Two of these stand upright in a drone's nose with a small camera between them. Take the camera's pivot as datum. The camera weighs 8 g and is 19 mm square, with its body from 7 mm behind the pivot to 5 ahead and a 14 mm lens out to 15 ahead. Each side has an M2 thread at the pivot and another 5.5 mm below it. Crews set the tilt by hand, from level to 40 degrees up, and it must stay there in vibration.

The decks' inner faces are 30 mm apart, within 0.02. The lower deck is 3 mm thick, the upper 2, and both have a slot in line, 2.2 mm wide and 9.6 long with round ends. There is no room for brackets or screws into the decks. 12,000 a year.

With no screws allowed, the decks themselves must grip the cheek. It is 30.05 mm over its shoulders, also within 0.02, so it is always squeezed a little. Tabs 8 mm long enter the slots and stop just short of the decks' outer faces.

I rout it from 2 mm phenolic laminate: light, flat and stiff enough for 8 g. The cutter can't leave sharp inner corners, so a round relief beside each tab lets the shoulders seat.

The pivot is 12.5 mm above the lower deck, because the camera's rear edge sweeps 11.8 mm. The 17.5 mm above clears the lens, which rises 15 mm at full tilt. One M2 screw turns in a 2.2 mm hole, the other slides in an arc of 5.5 mm radius; tightened, both clamp the camera. The arc spans 38 degrees, and the screw's play adds about 1 degree at each end, which makes 40.

The model, in CadQuery:

```python
"""Camera cheek. Flat: x runs along the craft, y up from the camera's pivot."""

import math

import cadquery as cq

PLATE_T, ARM_T, TOP_T, PAD_T = 3, 6, 2, 2
POST_H = 30
Z_BOTTOM = PAD_T
Z_ARM = Z_BOTTOM + PLATE_T
Z_MID = Z_ARM + ARM_T
Z_DECK = Z_MID + PLATE_T
CAMERA_Z = 26.5
CAMERA_RANGE = 40
CHEEK_T = 2
CHEEK_L = 17
TAB_L = 8
PIVOT_HOLE = 2.2
STOP_R = 5.5
CHEEK_H = POST_H + 0.05


def polar(radius, angle):
    """The point at a radius and an angle in degrees around the pivot."""
    return radius * math.cos(math.radians(angle)), radius * math.sin(math.radians(angle))


low, high, relief = Z_DECK - CAMERA_Z, Z_DECK + CHEEK_H - CAMERA_Z, 1.1
tab_low, tab_high = low - PLATE_T + 0.2, high + TOP_T - 0.2
waist = CHEEK_L / 2 - 1.5

# right half, with the reliefs beside the tabs
half = (
    cq.Workplane("XY")
    .moveTo(0, tab_low)
    .lineTo(TAB_L / 2, tab_low)
    .lineTo(TAB_L / 2, low)
    .threePointArc((TAB_L / 2 + relief, low + relief), (TAB_L / 2 + 2 * relief, low))
    .lineTo(CHEEK_L / 2, low)
    .lineTo(waist, 0)
    .lineTo(CHEEK_L / 2, high)
    .lineTo(TAB_L / 2 + 2 * relief, high)
    .threePointArc((TAB_L / 2 + relief, high - relief), (TAB_L / 2, high))
    .lineTo(TAB_L / 2, tab_high)
    .lineTo(0, tab_high)
    .close()
    .extrude(CHEEK_T)
)
half = half.edges("|Z and >X").fillet(0.8)
half = half.edges("|Z and (<Y or >Y)").edges(">X").fillet(0.5)
half = half.edges(cq.selectors.NearestToPointSelector((waist, 0, CHEEK_T / 2))).fillet(20)

# tilt slot around the pivot
start, end = -89 - CAMERA_RANGE, -91
middle = (start + end) / 2
inner, outer = STOP_R - PIVOT_HOLE / 2, STOP_R + PIVOT_HOLE / 2
tilt_slot = (
    cq.Workplane("XY")
    .moveTo(*polar(outer, start))
    .threePointArc(polar(outer, middle), polar(outer, end))
    .tangentArcPoint(polar(inner, end), relative=False)
    .threePointArc(polar(inner, middle), polar(inner, start))
    .tangentArcPoint(polar(outer, start), relative=False)
    .close()
    .extrude(CHEEK_T)
)
pivot = cq.Workplane("XY").circle(PIVOT_HOLE / 2).extrude(CHEEK_T)

result = half.mirror("YZ", union=True).cut(pivot).cut(tilt_slot)
```
